This crank swings a toy robot's torso 22 degrees each way, at 96 rpm. Heights are above the floor; radii are from the crank's vertical axis, which stands 28.33 mm from the waist axis.

The torso's nylon lever has a 4.2 mm slot, z 42 to 44.6, chamfered below; it is lowered on blind. A twisting child puts 13 N on the slot.

An ABS sleeve, z 24.7 to 39.2, carries the crank: outside 7.8 mm at its top and 7.94 at z 32.25; bore 5.17 mm at z 25.3, widening 0.02 per mm upward. A crown wheel turns round the sleeve. Its top face, z 33.65, has twelve 45-degree ramps, 0.5 mm high, radius 6.5 to 9.5. It must drive the crank but slip near 55 mN m. A spring pulls down with 4.7 N through a washer and 2.6 mm screw at z 23.8.

A nylon crank, 30 teeth, module 1, runs 1:1 alongside, 30.1 mm away. At home our drive point stands 144 degrees from it, and assemblers must see this.

Yearly need: 100,000.

The throw follows from the swing: 28.33 × sin 22° = 10.6 mm. I mould gear, pin, spigot and clutch face as one piece in acetal, since it rubs on nylon and ABS.

The 4 mm pin ends in a 3 mm cone that finds the chamfered slot. Its bending stress is 13 N × 8 mm / 6.6 mm³ = 16 MPa.

A spigot starting at the gear plate would lose the top of the sleeve. Mine hangs from a cap that covers the sleeve with 0.3 mm of room, so the bore guides it over its full 14.5 mm. The spigot tapers with the bore, and a recess in the cap keeps its walls near 1.4 mm.

Twelve grooves in the underside take the ramps. They slip at about 4.7 N × 8 mm × 1.5 = 56 mN m, the 1.5 being 45 degree flanks with a friction of 0.2. They are set so that two straddle the pin. A 1.8 mm hole, 144 degrees from the pin, faces the other crank at home.

The part in CadQuery (millimetres):

```python
"""Waist crank. Its spigot hangs from a cap, so that the sleeve guides it from its foot to above the plate."""

import math
import cadquery as cq

DRAFT, LEAST_DRAFT = 0.7, 0.56  # degrees
COVE = 1
PILOT_D = 2.08
WHEEL_D = 35
AXLE_Z = WHEEL_D / 2
MODULE = 0.5
PINION_TEETH = 10
OUTPUT_TEETH = 35
BACKLASH = 0.03  # modules off each flank
SPREAD = 0.1  # added to each centre distance
PIN_Z = AXLE_Z + MODULE * (PINION_TEETH + OUTPUT_TEETH) / 2 + SPREAD
CRANK_MODULE = 1
CRANK_TEETH = 30
WAIST_THROW = 10.6  # of its crank
CRANK_PIN_D = 4
CRANK_SPIGOT_D, SPIGOT_TAPER = 5.2, 0.01  # at the crank's plate; of its radius, per mm
CROWN_Z, CROWN_HUB = PIN_Z + 3.4, 1.4  # underside of the crown wheel, and its thickness
CRANK_FOOT, CRANK_Z, CRANK_PLATE = 23.8, CROWN_Z + CROWN_HUB, 2.2
CRANK_TOP = CRANK_Z + CRANK_PLATE
TOWER_D, TOWER_TOP = 7.8, 39.2  # the waist crank's sleeve rises through the crown wheel, to just under the crank pin's load
CAP_WALL, CAP_PLAY = 1.4, 0.3  # of the cap in which the waist crank covers it
CROWN_RAMPS, CROWN_RAMP_RADII, CROWN_RAMP_DEPTH = 12, (6.5, 9.5), 0.5  # the clutch of waist, neck and arms
RAMP_TURN = 180 / CROWN_RAMPS  # two of its grooves straddle the crank pin
CRANK_HOME = 36  # degrees from +x at which the waist crank's pin stands while the toy is closed
TIMING_R, TIMING_D = 11.5, 1.8  # a hole in each crank; at home they face each other
PIN_POINT = 3
WAIST_LEVER_Z = 42
LEVER = 2.6
SLOPE, LEAST_SLOPE = math.tan(math.radians(DRAFT)), math.tan(math.radians(LEAST_DRAFT))


def peg(root, tip, d):
    """A round boss, pin or hole that is d across at its tip and grows toward its root."""
    way = cq.Vector(*tip) - cq.Vector(*root)
    cone = cq.Solid.makeCone(d / 2 + way.Length * SLOPE, d / 2, way.Length, cq.Vector(*root), way)
    return cq.Workplane(obj=cone)


def turned(profile, origin=(0, 0, 0)):
    """A body of revolution about a vertical axis, from its (radius, height) corners."""
    return cq.Workplane("XZ", origin=origin).polyline(profile).close().revolve(360, (0, 0, 0), (0, 1, 0))


def pilot(z, depth):
    """A cored hole for a thread-forming screw, with a lead-in."""
    r = PILOT_D / 2
    return turned(
        [(0, -0.2), (r + 0.55, -0.2), (r, 0.35), (r - depth * LEAST_SLOPE, depth), (0, depth)],
        (0, 0, z),
    )


PRESSURE_ANGLE = math.radians(20)


def half_tooth(teeth, module, r):
    """Half the angle of an involute tooth at a radius."""
    pitch_r = module * teeth / 2
    angle = math.acos(min(1, pitch_r * math.cos(PRESSURE_ANGLE) / r))
    thickness = module * (math.pi / 2 - 2 * BACKLASH)
    return thickness / (2 * pitch_r) + math.tan(PRESSURE_ANGLE) - PRESSURE_ANGLE - math.tan(angle) + angle


def gear(teeth, start, end, module):
    """An involute wheel along z, with a tooth on +x."""
    pitch_r = module * teeth / 2
    root, tip = pitch_r - module * 1.25, pitch_r + module
    foot = pitch_r * math.cos(PRESSURE_ANGLE)
    middle = (foot * 1.2 + tip * 0.8) / 2

    def at(k, side, r):
        angle = 2 * math.pi * k / teeth + side * half_tooth(teeth, module, r)
        return r * math.cos(angle), r * math.sin(angle)

    wheel = cq.Workplane("XY", origin=(0, 0, start)).moveTo(*at(0, -1, root))
    for k in range(teeth):
        if k:
            wheel = wheel.lineTo(*at(k, -1, root))
        wheel = (
            wheel.lineTo(*at(k, -1, foot))
            .threePointArc(at(k, -1, middle), at(k, -1, tip))
            .lineTo(*at(k, 1, tip))
            .threePointArc(at(k, 1, middle), at(k, 1, foot))
            .lineTo(*at(k, 1, root))
        )
    return wheel.close().extrude(end - start)


def ramps(count, radii, face, depth, grow=0.0):
    """Radial teeth with flanks at 45 degrees; grown."""
    top, low = 0.25 + grow, depth + 0.75 + grow
    inner, outer = radii[0] - 6 * grow, radii[1] + 20 * grow
    tooth = (
        cq.Workplane("YZ", origin=(inner, 0, 0))
        .polyline([(-low, face - 0.5), (low, face - 0.5), (top, face + depth), (-top, face + depth)])
        .close()
        .extrude(outer - inner)
    )
    return [tooth.rotate((0, 0, 0), (0, 0, 1), 360 / count * k) for k in range(count)]


TOWER_ROOT_D = TOWER_D + 2 * (TOWER_TOP - CROWN_Z) * LEAST_SLOPE


def spigot_radius(z):
    return CRANK_SPIGOT_D / 2 + (z - CRANK_Z) * SPIGOT_TAPER


def crank(throw, lever_z, timing):
    """Its pointed pin finds the lever's slot as the body is lowered; its timing hole lies so many degrees from the pin."""
    r, shank = CRANK_PIN_D / 2, lever_z + LEVER + 0.2
    spigot = turned([(0, CRANK_Z + 1), (CRANK_SPIGOT_D / 2, CRANK_Z + 1),
                     (CRANK_SPIGOT_D / 2, CRANK_Z), (spigot_radius(CRANK_FOOT), CRANK_FOOT), (0, CRANK_FOOT)])
    pin = turned([(0, CRANK_TOP - 1), (r + 0.03, CRANK_TOP - 1), (r - 0.07, shank), (0.45, shank + PIN_POINT), (0, shank + PIN_POINT)],
                 (throw, 0, 0))
    timing_hole = (
        cq.Workplane("XY", origin=(0, 0, CRANK_Z - 1))
        .center(TIMING_R * math.cos(math.radians(timing)), TIMING_R * math.sin(math.radians(timing)))
        .circle(TIMING_D / 2)
        .extrude(CRANK_PLATE + 2)
    )
    return (
        gear(CRANK_TEETH, CRANK_Z, CRANK_TOP, CRANK_MODULE)
        .union(spigot)
        .union(pin)
        .cut(pilot(CRANK_FOOT, CRANK_TOP - CRANK_FOOT - 1.5))
        .cut(peg((throw, 0, CRANK_Z - 1), (throw, 0, CRANK_TOP - 1), 1.8))
        .cut(timing_hole)
    )


r, roof = TOWER_ROOT_D / 2 + CAP_PLAY, TOWER_TOP + CAP_PLAY
cap = peg((0, 0, CRANK_TOP - 1), (0, 0, roof + CAP_WALL), 2 * (r + CAP_WALL)).faces(">Z").edges().fillet(COVE)
piece = (
    crank(WAIST_THROW, WAIST_LEVER_Z, 180 - CRANK_HOME)
    .union(cap)
    .cut(turned([(spigot_radius(CRANK_Z), CRANK_Z), (r + (roof - CRANK_Z) * SLOPE, CRANK_Z), (r, roof), (spigot_radius(roof), roof)]))
    .cut(peg((0, 0, roof + CAP_WALL + 1), (0, 0, CRANK_TOP), CRANK_SPIGOT_D - 2 * CAP_WALL))
)
for groove in ramps(CROWN_RAMPS, CROWN_RAMP_RADII, CRANK_Z, CROWN_RAMP_DEPTH, 0.02):
    piece = piece.cut(groove.rotate((0, 0, 0), (0, 0, 1), RAMP_TURN))

result = piece
```
